Under a violin's back, this part takes the pull of the chin rest's clamp and spreads it on the wood. Two upright 3 mm studs, 37 mm apart, rise from it just outside the body's edge; each pulls with 39 N in use and up to 70 N if overtightened. Measured inward from the studs' line, the back's underside is solid from about 4 to 13 mm, and a cork pad 1 mm thick must lie between it and this part. The back's underside is 2.5 mm above the lowest level allowed, because the instrument is laid down on it. The part touches clothing and sweat, and 300 are needed a year.

With 2.5 mm of height and 1 mm of that taken by cork, 1.5 mm remains. A flat plate of stainless steel 304 fits, laser cut and polished.

The middle is a bar 43 × 8 mm, centred 6.5 mm inward. It carries a 38 × 6 mm pad that lies almost wholly over solid wood and close to the studs, since every millimetre of distance adds bending. Two ears, 6 mm wide, reach out to the studs, with 2 mm radii where they join.

The stud holes are countersunk from below to 4.4 mm. The heads end flush and bear on the plate, and silver solder makes the joint stiff.

The ears are the tight spot. At 70 N a stud, 70 × 6.5 = 455 N·mm on a 6 × 1.5 mm section gives about 200 MPa, counting the soldered stud as solid. That is close to annealed 304's yield. At the 39 N that use calls for it is about 113 MPa.

The model, in CadQuery:

```python
"""Clamp bracket."""

import cadquery as cq

CLAMP_SPAN = 37
ROD_D = 3
BRACKET_T, EAR_R, STUD_HEAD = 1.5, 3, 4.4
BRACKET_PAD = (38, 6)
BRACKET_PAD_V = 6.5

ears = (
    cq.Workplane("XY")
    .pushPoints([(side * CLAMP_SPAN / 2, BRACKET_PAD_V / 2) for side in (-1, 1)])
    .slot2D(BRACKET_PAD_V + 2 * EAR_R, 2 * EAR_R, 90)
    .extrude(BRACKET_T)
)

bracket = (
    cq.Workplane("XY")
    .center(0, BRACKET_PAD_V)
    .rect(CLAMP_SPAN + 2 * EAR_R, BRACKET_PAD[1] + 2)
    .extrude(BRACKET_T)
    .edges("|Z and >Y")
    .fillet(2)
    .union(ears)
)

# The inward corners, where the ears meet the bar
inner_x = CLAMP_SPAN / 2 - EAR_R
inner_y = BRACKET_PAD_V - (BRACKET_PAD[1] + 2) / 2
bracket = (
    bracket.edges("|Z")
    .edges(
        cq.selectors.BoxSelector(
            (-inner_x - 0.1, inner_y - 0.1, -1),
            (inner_x + 0.1, inner_y + 0.1, BRACKET_T + 1),
        )
    )
    .fillet(2)
)

bracket = (
    bracket.faces("<Z")
    .workplane(origin=(0, 0, 0))
    .pushPoints([(-CLAMP_SPAN / 2, 0), (CLAMP_SPAN / 2, 0)])
    .cskHole(ROD_D + 0.1, STUD_HEAD, 90)
)

result = bracket
```
